Carry a magnetic code ring on the slow cable tube of a robot joint, at 30 rpm. The height of the ring must be adjustable at assembly, since the tube's length varies. Distances run rearward from the wall that serves as the gauge's datum.

- Tube: 16.98 mm across, with a larger step ending at -1.7 mm. It has flats 0.4 mm deep and 4 mm long, centred at 3.4 mm, at 0° and 90°.
- Code ring: 49 x 36 x 1.5 mm, bonded on. Its rear face belongs at 2 mm, within about 0.1 mm.
- Read head: fixed behind the ring, its sensor at 2.4 mm, with a 33 mm bore.
- Tube bearing: 17 x 26 x 5, starting at 6 mm. Its 26 mm seat is in a fixed wall and opens at 5 mm. Its inner ring, about 19.9 mm outside, must not creep forward by more than 0.5 mm.
- A disc ahead turns at 3,030 rpm, its rear face at -2 mm.
- Torque is only bearing drag. The yearly number is 800.

Setting by gauge asks for a sliding fit, so the bore is 17 mm on a 16.98 mm tube. Two M2.5 set screws on the flats then clock and lock the hub. The load is tiny and the tube is slow, so 6061-T6 serves. Bore and ring seat are turned in one chucking to keep the code concentric.

The front disc is 49 mm across and 1.5 mm thick, and stays 1 mm behind the fast disc. The code ring lies against it on a 35.98 mm spigot, which is undercut at its foot so that the ring seats flat.

Behind it a 25 mm collar gives each set screw a 4 mm wall and fits within the read head's bore. Its end reaches 0.5 mm into the mouth of the bearing's seat, which it clears by 0.5 mm all round. The screws are reached from the side before the head is mounted.

The collar ends in a 19.5 mm step, 0.3 mm short of the bearing. It can touch only the inner ring, and so shuts the bearing in without loading it.

CAD program (CadQuery, mm):

```python
"""Output encoder hub. It is slid along the tube to set the read head's gap, and two set screws on the tube's flats clock and hold it.

z = 0 is the hub's front face, 1 mm ahead of the brief's datum, and z points rearward.
The stations (..._AT) count from further forward: the brief's datum is at 101.
"""

import math
import cadquery as cq

REGISTER = 0.02  # play of the code ring on its spigot
EDGE = 0.3
SET_SCREW_ANGLES = [0, 90]
TUBE_BEARING_AT = 107
TUBE_D = 17
WEB_AT = 106
CODE_D, CODE_BORE, CODE_L, CODE_GAP, CODE_DISC_L = 49, 36, 1.5, 0.4, 1.5
UNDERCUT_DEPTH, UNDERCUT_L = 0.2, 0.6  # at the foot of each code ring's spigot, so that the ring lies on its face
HEAD_L = 1.6
SENSOR_L = 1
OUTPUT_CODE_AT = WEB_AT - HEAD_L - SENSOR_L - CODE_GAP - CODE_L
OUTPUT_HUB_AT = OUTPUT_CODE_AT - CODE_DISC_L
COLLAR_D = 25
SET_SCREW_AT = 104.4
SET_SCREW_TAP_D = 2.5
ABUTMENT_D, END_PLAY = 19.5, 0.3  # the collar's step, which shuts the tube's bearing in by its inner ring alone


def polar(radius, angle):
    return radius * math.cos(math.radians(angle)), radius * math.sin(math.radians(angle))


def radial(radius, angle, z):
    """A plane on a round face, its z axis pointing out."""
    return cq.Plane(origin=(*polar(radius, angle), z), xDir=(0, 0, 1), normal=(*polar(1, angle), 0))


CODE_SPIGOT_D = CODE_BORE - REGISTER
OUTPUT_CODE_SEAT = OUTPUT_CODE_AT - OUTPUT_HUB_AT


def undercut(seat, way):
    """The undercut of a code ring's spigot, which stands on that seat and points rearward (+1) or forward (-1)"""
    spigot = CODE_SPIGOT_D / 2
    root = spigot - UNDERCUT_DEPTH
    return (
        cq.Workplane("XZ")
        .polyline([(spigot, seat), (root, seat), (root, seat + way * UNDERCUT_L / 2), (spigot, seat + way * UNDERCUT_L)])
        .close()
        .revolve(360, (0, 0, 0), (0, 1, 0))
    )


# code disc, spigot, collar and abutment, from the front rearward
hub = (
    cq.Workplane("XY")
    .circle(CODE_D / 2).extrude(CODE_DISC_L)
    .faces("<Z").edges().chamfer(EDGE)
    .faces(">Z").workplane().circle(CODE_SPIGOT_D / 2).extrude(CODE_L)
    .faces(">Z").edges().chamfer(EDGE)
    .faces(">Z").workplane().circle(COLLAR_D / 2).extrude(TUBE_BEARING_AT - 0.5 - OUTPUT_CODE_AT - CODE_L)
    .faces(">Z").edges().chamfer(EDGE)
    .faces(">Z").workplane().circle(ABUTMENT_D / 2).extrude(0.5 - END_PLAY)
)

# bore for the tube, chamfered at both ends
hub = (
    hub.faces(">Z").workplane().hole(TUBE_D)
    .edges(cq.selectors.RadiusNthSelector(0)).chamfer(EDGE)
)

hub = hub.cut(undercut(OUTPUT_CODE_SEAT, 1))

# set screw holes, through the collar's wall into the bore
for angle in SET_SCREW_ANGLES:
    hole = (
        cq.Workplane(radial(COLLAR_D / 2 + 0.5, angle, SET_SCREW_AT - OUTPUT_HUB_AT))
        .circle(SET_SCREW_TAP_D / 2)
        .extrude(-((COLLAR_D - TUBE_D) / 2 + 1))
    )
    hub = hub.cut(hole)

result = hub
```
